In a piston pump for salty buffers, each steel push rod needs a part that guides it, stops it turning and backs its return spring (17 mm outside, up to 58 N); we build 2,400 a year, for 4 to 35 °C. It goes into a 28 mm bore through an aluminium block 46 mm deep, which has a 4 mm drain leading down from 11 mm behind its front face; in front of that face it must centre a 30 mm bore, 3.8 mm deep, and clamp the rim of a 29.6 mm rubber diaphragm at 3 mm. The rod moves 2.5 mm either way, and the diaphragm's middle with it: its 9.95 mm stem points forward, its 19.92 mm head lies 27 to 48 mm behind the face at mid stroke, a level 5 x 24 mm pin crosses it at 42 mm, and the cam pushes it sideways with up to 30 N.

Both of the rod's bearings must lie in one line, so I make them in one piece and turn the seat and both bores in one chucking. Phosphor bronze runs well in grease against steel. The body is 28.05 mm, a 0.05 mm press fit.

The 20 mm bore guides the head, and 16.5 mm of it is still engaged with the rod fully back. In front, a floor 8 mm thick has a 10 mm bore for the stem, and its rear face backs the spring. A slot 5.1 mm wide and 10 mm deep takes the ends of the pin and keeps the rod from turning; 1 mm is left at the end of the stroke.

The collar is 29.96 mm across and 3 mm high, and centres the part in front. Its 23 mm recess lets the diaphragm sink 2.5 mm with 0.5 mm to spare. A 2.5 mm vent through the floor and a 3 mm hole over the block's drain let the space behind the diaphragm breathe and any leak run out.

The model, in FreeCAD:

```python
"""Guide sleeve. Both bearings of a push rod, packed with grease; the rod's cross pin runs in its slot and keeps the rod from turning. A block takes two sleeves side by side; a bar through their slots lines these up as they are pressed in. z = 0 is the block's front face; z points forward and y up."""

import FreeCAD as App
import Part
from FreeCAD import Vector

PISTON = 10
BLOCK, GUIDE, GUIDE_FLOOR = (112, 66, 46), 20, 8
SLEEVE, PILOT_D, PILOT_H, PIN_SLOT = 28, 30, 3, (5.1, 10)  # the collar (PILOT_D, PILOT_H) centres the part in front
SLEEVE_BODY = [(SLEEVE - 0.6, -BLOCK[2]), (SLEEVE + 0.05, 1 - BLOCK[2]), (SLEEVE + 0.05, 0), (PILOT_D - 0.04, 0), (PILOT_D - 0.04, PILOT_H)]
SLEEVE_BORE = [(GUIDE, -BLOCK[2]), (GUIDE, -GUIDE_FLOOR), (PISTON, -GUIDE_FLOOR), (PISTON, 0), (23, 0), (23, PILOT_H)]


def turned(steps):
    """Revolves (diameter, z) steps about z."""
    points = [Vector(0, 0, steps[0][1]), *[Vector(d / 2, 0, z) for d, z in steps], Vector(0, 0, steps[-1][1])]
    profile = Part.Face(Part.makePolygon(points + points[:1]))
    return profile.revolve(Vector(0, 0, 0), Vector(0, 0, 1), 360)


DRAIN_Z, SLEEVE_VENT = -GUIDE_FLOOR - 3, (0, -8.5)  # the room behind a diaphragm breathes and drains through these

sleeve = turned(SLEEVE_BODY).cut(turned(SLEEVE_BORE))
slot = Part.makeBox(PILOT_D, PIN_SLOT[0], PIN_SLOT[1], Vector(-PILOT_D / 2, -PIN_SLOT[0] / 2, -BLOCK[2]))
vent = Part.makeCylinder(2.5 / 2, GUIDE_FLOOR, Vector(*SLEEVE_VENT, 0), Vector(0, 0, -1))
drain = Part.makeCylinder(3 / 2, SLEEVE, Vector(0, 0, DRAIN_Z), Vector(0, -1, 0))
for tool in (slot, vent, drain):
    sleeve = sleeve.cut(tool)

result = sleeve
Part.show(result)
```
